- End wall of the hopper inside a hubless bucket wheel; it keeps falling grain over the girder and ties together the two side frames that carry the wheel's rollers.
- Datum: the wheel's axis; sizes are (sideways, up), alike on both sides.
- Wheel: bore radius 1,800 mm, turning just above the wall; its rubber wipers reach in to 1,791.5 mm and pass over the wall's rim.
- Side frames, 20 mm plate: inner edges run from (1,024, 1,463) to (670, 940).
- Trolley side plates: from 650 to 670 sideways, top at 940.
- Girder, rack and chain pass below, up to 580.
- Load: 300 t/h of grain; the rollers squeeze the frames together with 15 kN at each wall.
- 24 a year.

The wall is one flat plate whose outline follows its neighbours. The top is an arc of 1,786 mm radius, 14 mm inside the wheel's bore and 5.5 mm inside its rubber wipers: close enough to hold the stream in, with room for the ring to run out. Sloping edges meet the side frames for welding. Lower down, a 20 mm step each side sits on top of the trolley's side plates, which locates the wall before welding, and the rest drops between them.

The bottom edge lies at 600 mm, 20 mm above the highest thing that passes.

At 8 mm thick and 1,186 mm high in the middle, the 15 kN squeeze is under 2 MPa, but so thin a plate buckles long before it yields. Taken as a strip of that section with hinged ends, as long as the wall is wide at its top corners (2,049 mm), it holds π²EI/L² = 25 kN, 1.7 times the squeeze. At 6 mm the same sum gives only 10.5 kN, so buckling as well as wear and welding speaks against a thinner plate. S355 matches the frames. Laser cutting gives the arc and the steps in one pass.

CAD program (FreeCAD, mm):

```python
"""Hopper wall. Joins the two side frames over the girder."""

import FreeCAD as App
import Part
from FreeCAD import Vector

WHEEL_Z = 2400
CHASSIS_Y = 650
CHASSIS_T = 20
CHASSIS_TOP = 3340
CHASSIS_FACE = CHASSIS_Y + CHASSIS_T
WALL_T = 8
CHEEK_R = 1786
RING_CHUTE = (-50, 55)
HOPPER_Z = 3000
Z = Vector(0, 0, 1)


def mirrored(points):
    """A half outline and its mirror image about x = 0."""
    return [*points, *((-x, y) for x, y in reversed(points))]


ledge, low = CHASSIS_TOP - WHEEL_Z, HOPPER_Z - WHEEL_Z
rim = Part.makeCircle(CHEEK_R, Vector(0, 0, 0), Z, RING_CHUTE[1], 180 - RING_CHUTE[1])
outline = mirrored([(CHASSIS_FACE, ledge), (CHASSIS_Y, ledge), (CHASSIS_Y, low)])
sides = Part.makePolygon([
    rim.valueAt(rim.FirstParameter),
    *(Vector(x, y, 0) for x, y in outline),
    rim.valueAt(rim.LastParameter),
])
wall = Part.Face(Part.Wire([rim, *sides.Edges])).extrude(Z * WALL_T)

result = wall
Part.show(result)
```
